The cover closes the wiring end of a hand-held thermocouple socket and comes off whenever a cable is changed. It works in air at up to 200 °C and matches a yellow body.

Zero is the socket's mouth, on the joint plane; z points into the cover. The body stands full height up to x = 12.8 and is flat at z = 0 behind that. Its outline is 16 mm wide and ends at x = 25.4 with 2.5 corners; its top is at z = 4. Finger flutes of radius 1.3, 0.5 deep, sit in its sides at x = 14.6 and 17.8.

Inside are two terminal screws at x = 16.5, y = ±3.95, heads 4 across on spring washers 5 across, up to z = 2.2 with a wire clamped. Spring tails, 5 wide, rise to z = 0.2 as far as x = 14.5. A 4 mm cable leaves on the x axis. M2 x 6 screws at x = 22, y = ±5 find their threads from z = -1 down. Bare wires must not meet. 2,400 a year.

To match the body in colour, heat and shrinkage, the cover is moulded in the same PPS-GF40. It opens straight along z, so no slide is needed: the outside has 0.5° draft and the hollow 3°.

It starts at x = 12.9, which leaves 0.1 to the body's wall, and continues the body's outline and flutes. The hollow is 5.4 long and 13.3 wide under a 0.9 roof. At z = 3.1 that clears the screw heads by 0.9 with a wire in place.

A barrier 1.2 thick comes down to the joint between the terminals and keeps stray strands apart as far as x = 17.5. Behind it the hollow is open across for 1.7, where the wires come in, so they must keep their insulation up to the washers. Two notches, 0.5 high, make room for the spring tails, which would otherwise hold the cover open. Half of a 4.4 round hole takes the cable.

The screws sit in counterbores 4.3 across and 1.6 deep, so their heads end flush, with 2.4 of plastic below them.

The model, in build123d:

```python
"""Air cover."""

from math import radians, tan
from build123d import *

PITCH, BLADE_T, PLUS_W, MINUS_W = 7.9, 0.8, 2.4, 3.2
SOCKET_L, SOCKET_W, SOCKET_T, SOCKET_R, EDGE_R = 25.4, 16, 8, 2.5, 0.4
SEAM_X, SEAM_GAP, CABLE_D = 12.8, 0.1, 4.4
TIE_X, TIE_D, TIE_SINK = (4, 10), 2.4, 4.2
GRIP_X, GRIP_PITCH, GRIPS, GRIP_R, GRIP_DEPTH = 14.6, 3.2, 3, 1.3, 0.5
SCREW_X, SCREW_Y, HEAD_HOLE = 22, 5, 4.3
SLOT_PLAY, HEADROOM, CHANNEL_W, CHANNEL_ROOF, MOUTH_CHAMFER = 0.45, 0.35, 2.2, 1.1, 0.4
DRAFT, ROOM_DRAFT = 0.5, 3
TERMINAL_X, SCREW_HOLE, CABLE_X = 16.5, 2.4, 18.4
ROOM_X, ROOM_L, ROOM_W, ROOM_ROOF, ROOM_R = 13.8, 5.4, 13.3, 0.9, 0.5  # room over the terminals
BARRIER_L, BARRIER_W, NOTCH_L, NOTCH_H = 3.7, 1.2, 3, 0.5
CONTACT_T = 0.6
TAB_W = 5
TAB_R = 0.5
TAB_PLAY = 0.3
TAB_X, TAB_END, BED_Z = SEAM_X + TAB_PLAY / 2, TERMINAL_X + TAB_W / 2, -BLADE_T / 2 - CONTACT_T
HEAD_H = 1.6
COVER_SCREWS = [(SCREW_X, side * SCREW_Y) for side in (-1, 1)]


def blade_slots(draft, minus_side, top=SOCKET_T / 2):
    """A wide and a narrow slot for contact and blade, each with a flared mouth and a channel over it for the spring."""
    height, on_floor = CONTACT_T + BLADE_T + HEADROOM, (Align.CENTER, Align.MIN)
    with BuildPart() as slots:
        for side, width in ((minus_side, MINUS_W + SLOT_PLAY), (-minus_side, PLUS_W + SLOT_PLAY)):
            mouth = Plane.YZ * Pos(side * PITCH / 2, BED_Z)
            with BuildSketch(mouth):
                Rectangle(width, 2 * height)
                Rectangle(CHANNEL_W, top - CHANNEL_ROOF - BED_Z, align=on_floor)
            extrude(amount=SEAM_X, taper=draft)
            with BuildSketch(mouth):
                Rectangle(width + 2 * MOUTH_CHAMFER, 2 * (height + MOUTH_CHAMFER))
            extrude(amount=2 * MOUTH_CHAMFER, taper=45)
        split(bisect_by=Plane.XY.offset(BED_Z))  # the contact's bed is level
    return slots.part


def tab_pockets():
    with BuildPart() as pockets:
        with BuildSketch(), Locations((SEAM_X, 0)), GridLocations(0, PITCH, 1, 2):
            RectangleRounded(TAB_END - TAB_X + TAB_PLAY, TAB_W + TAB_PLAY, TAB_R, align=(Align.MIN, Align.CENTER))
        extrude(amount=BED_Z)
    return pockets.part


def wire_room(top=SOCKET_T / 2):
    """The hollow in the cover: a barrier parts the terminals, and two notches run on into the slots for the springs."""
    with BuildPart() as room:
        with BuildSketch(), Locations((ROOM_X, 0)):
            RectangleRounded(ROOM_L, ROOM_W, ROOM_R, align=(Align.MIN, Align.CENTER))
            SlotOverall(2 * BARRIER_L, BARRIER_W, mode=Mode.SUBTRACT)
        extrude(amount=top - ROOM_ROOF, taper=ROOM_DRAFT)
        with BuildSketch(), Locations((ROOM_X, 0)), GridLocations(0, PITCH, 1, 2):
            Rectangle(NOTCH_L, ROOM_W - PITCH)
        extrude(amount=NOTCH_H, taper=ROOM_DRAFT)
    return room.part


def socket_shell(draft, minus_side, edge_r=EDGE_R, inset=0):
    """Body and cover as one."""
    middle, top = Plane.XY.offset(-inset), SOCKET_T / 2 - inset
    with BuildPart() as shell:
        with BuildSketch(middle) as plan:
            Rectangle(SOCKET_L, SOCKET_W, align=(Align.MIN, Align.CENTER))
            fillet(plan.vertices().group_by(Axis.X)[-1], SOCKET_R)
        extrude(amount=SOCKET_T / 2, taper=draft)
        fillet(shell.edges().group_by(Axis.Z)[-1], edge_r)
        mirror(about=middle)
        with BuildSketch(Plane.YZ.offset(CABLE_X)):
            Circle(CABLE_D / 2)
        extrude(amount=SOCKET_L, mode=Mode.SUBTRACT)
        for hollow in (blade_slots(draft, minus_side, top), tab_pockets()):
            add(hollow, mode=Mode.SUBTRACT)
        with Locations((0, 0, top)):
            with Locations(*[(x, 0) for x in TIE_X]):
                CounterSinkHole(TIE_D / 2, TIE_SINK / 2, counter_sink_angle=90)
            with Locations(*COVER_SCREWS):
                CounterBoreHole(SCREW_HOLE / 2, HEAD_HOLE / 2, HEAD_H)
    return shell.part


def air_shell(seam, lean, mode):
    """The fluted shell, cut at a drafted seam: SUBTRACT leaves the body, INTERSECT the cover."""
    with BuildPart() as shell:
        add(socket_shell(DRAFT, minus_side=1))
        with BuildSketch(), Locations((GRIP_X, 0)):
            with GridLocations(GRIP_PITCH, SOCKET_W + 2 * (GRIP_R - GRIP_DEPTH), GRIPS, 2):
                Circle(GRIP_R)
        extrude(amount=SOCKET_T / 2, both=True, taper=-DRAFT, mode=Mode.SUBTRACT)
        with BuildSketch(Plane.XZ):
            Polygon((seam, 0), (SOCKET_L, 0), (SOCKET_L, SOCKET_T),
                    (seam + SOCKET_T * tan(radians(lean)), SOCKET_T), align=None)
        extrude(amount=SOCKET_W, both=True, mode=mode)
    return shell.part


with BuildPart() as cover:
    add(air_shell(SEAM_X + SEAM_GAP, DRAFT, Mode.INTERSECT))
    add(wire_room(), mode=Mode.SUBTRACT)

result = cover.part
```
